One of these sits on each end of a stepper motor's stator and keeps the coils off the steel: 100,000 a year. Measure from the stator's end face and the motor's axis.

- Stator: eight poles 10 mm wide, 45° apart; slots from radius 28.8 to 38.7 mm with 2.8 mm mouths. Behind each slot is a notch 3.2 mm wide, out to radius 39.8.
- Film 0.25 mm thick lines the slots with 0.02 mm play and stands 2 mm out.
- Coils of 0.94 mm wire are needle-wound tight over the poles, four layers high, and must stay clear of the 52 mm rotor.
- At the rear end, 16 pins of 1.2 mm stand at radius 36.5, 3.5° either side of each slot's middle. Each gets two wraps of wire below a round circuit board 77.5 mm across, whose near face lies 9 mm up.
- Room: 54 to 80 mm across, narrowing to 79 at 9 mm up.
- Copper reaches about 116 °C; the pins are dip-soldered.

The piece must insulate, guide wire and grip pins at 116 °C. Glass-filled nylon stays stiff there, and moulding forms all of it at once. Every slot has pin seats, so one mould serves both ends of the motor.

The foot has a rebate 2.3 mm deep that laps the film with 0.3 mm to spare, leaving no bare steel at the slot's end. Saddles over the poles are 10.54 mm wide, flush with the film's faces, and rounded at 1 mm so that the wire does not bend over a sharp edge. The coils then rise to about 7.1 mm, behind an 8.5 mm guard. The outer ring is 9 mm high and carries the board.

At each slot the guard opens from 3 mm at the foot to 10 mm at the top for the needle. Pin seats are 1.12 mm across, a press fit, in bosses 5.8 mm high, which leaves 3.2 mm for the wraps. Lugs 3 mm wide and 2.5 long locate the piece in the notches. The mould parts at the top of the rebate.

The model, in CadQuery:

```python
"""End insulator. z = 0 lies on the end of the stator; the mould parts at the top of the rebates."""

from math import cos, radians, sin, tan
import cadquery as cq

FRAME = 86  # NEMA 34
ROTOR_D, AIR_GAP = 52, 0.1
BORE_D = ROTOR_D + 2 * AIR_GAP
TEETH, TOOTH_SHARE = 50, 0.4
TOOTH_PITCH = 360 / TEETH
POLES, POLE_TEETH, POLE_W = 8, 6, 10
POLE_PITCH = 360 / POLES
SHOE_ANGLE = (POLE_TEETH - 1 + TOOTH_SHARE) * TOOTH_PITCH / 2
SHOE_R, YOKE_R, SLOT_CORNER_R = 28.8, 38.7, 0.5
LUG_NOTCH_W = 3.2
LINER_T = 0.25
LINER_OUT = 2
LINER_PLAY = 0.02
LINER_END_PLAY = 0.3
COVERED = LINER_PLAY + LINER_T
REBATE_H, REBATE_PLAY = LINER_OUT + LINER_END_PLAY, 0.1
RING_R, RING_T, RING_H, RING_DRAFT = 38, 1.7, 9, 4
GUARD_R, GUARD_T, GUARD_H, GUARD_TOP_GAP = 29.3, 1.6, 8.5, 10
SADDLE_R, SADDLE_WALL = 1, 1.3
SADDLE_H = REBATE_H + SADDLE_R
LUG_W, LUG_L, LUG_CHAMFER = LUG_NOTCH_W - 2 * REBATE_PLAY, 2.5, 0.5
BOSS_H, BOSS_R, BOSS_WINDOW = 5.8, 1.6, 12
MOULD_DRAFT = 1
PIN_SEAT_D, PIN_SEAT_DEPTH, PIN_LEAD_IN = 1.12, 2.7, 0.2
PIN_AT, PIN_ASIDE = 36.5, 3.5  # radius, and degrees from the middle of the slot


def turned(point, angle):
    """A point of the plane, turned about the origin."""
    x, y = point
    a = radians(angle)
    return x * cos(a) - y * sin(a), x * sin(a) + y * cos(a)


def polar(radius, angle):
    return turned((radius, 0), angle)


def lean(height, angle):
    return height * tan(radians(angle))


POLE_ANGLES = [k * POLE_PITCH for k in range(POLES)]
COIL_PINS = [polar(PIN_AT, 90 + side * (POLE_PITCH / 2 - PIN_ASIDE)) for side in (-1, 1)]  # start and finish of the coil on the y axis
PINS = [turned(pin, a) for a in POLE_ANGLES for pin in COIL_PINS]


def around(body, start=0):
    """Copies of a body about z, as many as there are poles."""
    return cq.Workplane("XY").polarArray(0, start, 360, POLES).eachpoint(lambda loc: body.val().moved(loc))


def revolved(points):
    """A ring about z through the points (r, z)."""
    return cq.Workplane("XZ").polyline(points).close().revolve(360, (0, 0, 0), (0, 1, 0))


def slot_shape(inset, height):
    """One winding slot about the y axis, between two poles, without its opening."""
    apex = (POLE_W / 2 + inset) / sin(radians(POLE_PITCH / 2))
    wedge = (
        cq.Workplane("XY", origin=(0, apex, 0))
        .polyline([(0, 0), polar(FRAME, 90 - POLE_PITCH / 2), polar(FRAME, 90 + POLE_PITCH / 2)])
        .close()
        .extrude(height)
    )
    return (
        cq.Workplane("XY")
        .circle(YOKE_R - inset)
        .circle(SHOE_R + inset)
        .extrude(height)
        .intersect(wedge)
        .edges("|Z")
        .fillet(SLOT_CORNER_R - inset)
    )


SLOT_OPENING = BORE_D * sin(radians(POLE_PITCH / 2 - SHOE_ANGLE))


def radial_prism(start, end, *half):
    """A prism along y from start to end, the same on both sides of x = 0, from the points (x, z) of its right half."""
    points = [*half, *[(-x, z) for x, z in half[::-1]]]
    return cq.Workplane("XZ", origin=(0, start, 0)).polyline(points).close().extrude(start - end)


rim, inner, draft = RING_R + RING_T, GUARD_R - GUARD_T, lean(RING_H - REBATE_H, MOULD_DRAFT)

# foot, with a rebate for the end of each liner
insulator = (
    cq.Workplane("XY")
    .circle(rim)
    .circle(inner)
    .extrude(REBATE_H)
    .cut(around(slot_shape(-REBATE_PLAY, REBATE_H), POLE_PITCH / 2))
)

# outer ring, and the guards that keep the coils off the rotor
ring = revolved([(RING_R, REBATE_H), (rim, REBATE_H), (rim - lean(RING_H - REBATE_H, RING_DRAFT), RING_H), (RING_R + draft, RING_H)])
guard = revolved([(inner, REBATE_H), (GUARD_R, REBATE_H), (GUARD_R - draft, GUARD_H), (inner + draft, GUARD_H)])
insulator = insulator.union(ring).union(guard)

# at each slot a way for the winding needle, and a window in which it wraps the pins
way = SLOT_OPENING / 2 + REBATE_PLAY
needle_way = radial_prism(BORE_D / 2, GUARD_R + 1, (way, 0), (way, REBATE_H), (way + draft, BOSS_H), (GUARD_TOP_GAP / 2, GUARD_H))
window = radial_prism(PIN_AT, rim + 1, (BOSS_WINDOW / 2, BOSS_H), (BOSS_WINDOW / 2 + draft, RING_H))
insulator = insulator.cut(around(needle_way, POLE_PITCH / 2)).cut(around(window, POLE_PITCH / 2))

# on each pole a saddle for the coil, cored from below
flat = POLE_W / 2 + COVERED - SADDLE_R  # half the width between the rounds
mid_x, mid_z = polar(SADDLE_R, 45)
saddle = (
    cq.Workplane("XZ", origin=(0, GUARD_R - GUARD_T / 2, REBATE_H))
    .moveTo(-flat - SADDLE_R, 0)
    .threePointArc((-flat - mid_x, mid_z), (-flat, SADDLE_R))
    .lineTo(flat, SADDLE_R)
    .threePointArc((flat + mid_x, mid_z), (flat + SADDLE_R, 0))
    .close()
    .extrude(GUARD_R - GUARD_T / 2 - RING_R - RING_T / 4)
)
core = (
    cq.Workplane("XY", origin=((SHOE_R + YOKE_R) / 2, 0, 0))
    .placeSketch(cq.Sketch().rect(YOKE_R - SHOE_R - SADDLE_WALL, POLE_W - 2 * SADDLE_WALL).vertices().fillet(SADDLE_R))
    .extrude(SADDLE_H - SADDLE_WALL, taper=MOULD_DRAFT)
)
insulator = insulator.union(around(saddle)).cut(around(core))

# over each slot a boss for two terminal pins
pin_x, pin_y = polar(PIN_AT, 90 - PIN_ASIDE)
boss_w, boss_l = 2 * (pin_x + BOSS_R), RING_R + RING_T / 4 - pin_y + BOSS_R
boss = (
    cq.Workplane("XY", origin=(0, pin_y - BOSS_R + boss_l / 2, REBATE_H))
    .placeSketch(cq.Sketch().rect(boss_w, boss_l).vertices("<Y").fillet(BOSS_R))
    .extrude(BOSS_H - REBATE_H, taper=MOULD_DRAFT)
)

# and behind it a lug, which enters the notch of the stack
lug = revolved([(YOKE_R + REBATE_PLAY, -LUG_L), (rim, -LUG_L), (rim, 0), (YOKE_R + REBATE_PLAY, 0)]).intersect(
    radial_prism(PIN_AT, rim + 1, (LUG_W / 2 - LUG_CHAMFER, -LUG_L), (LUG_W / 2, LUG_CHAMFER - LUG_L), (LUG_W / 2, 0))
)
insulator = insulator.union(around(boss, POLE_PITCH / 2)).union(around(lug, POLE_PITCH / 2))

pin_seat = revolved([(0, 0), (PIN_SEAT_D / 2 + PIN_LEAD_IN, 0), (PIN_SEAT_D / 2, -PIN_LEAD_IN), (PIN_SEAT_D / 2, -PIN_SEAT_DEPTH), (0, -PIN_SEAT_DEPTH)])
for x, y in PINS:
    insulator = insulator.cut(pin_seat.translate((x, y, BOSS_H)))

result = insulator
```
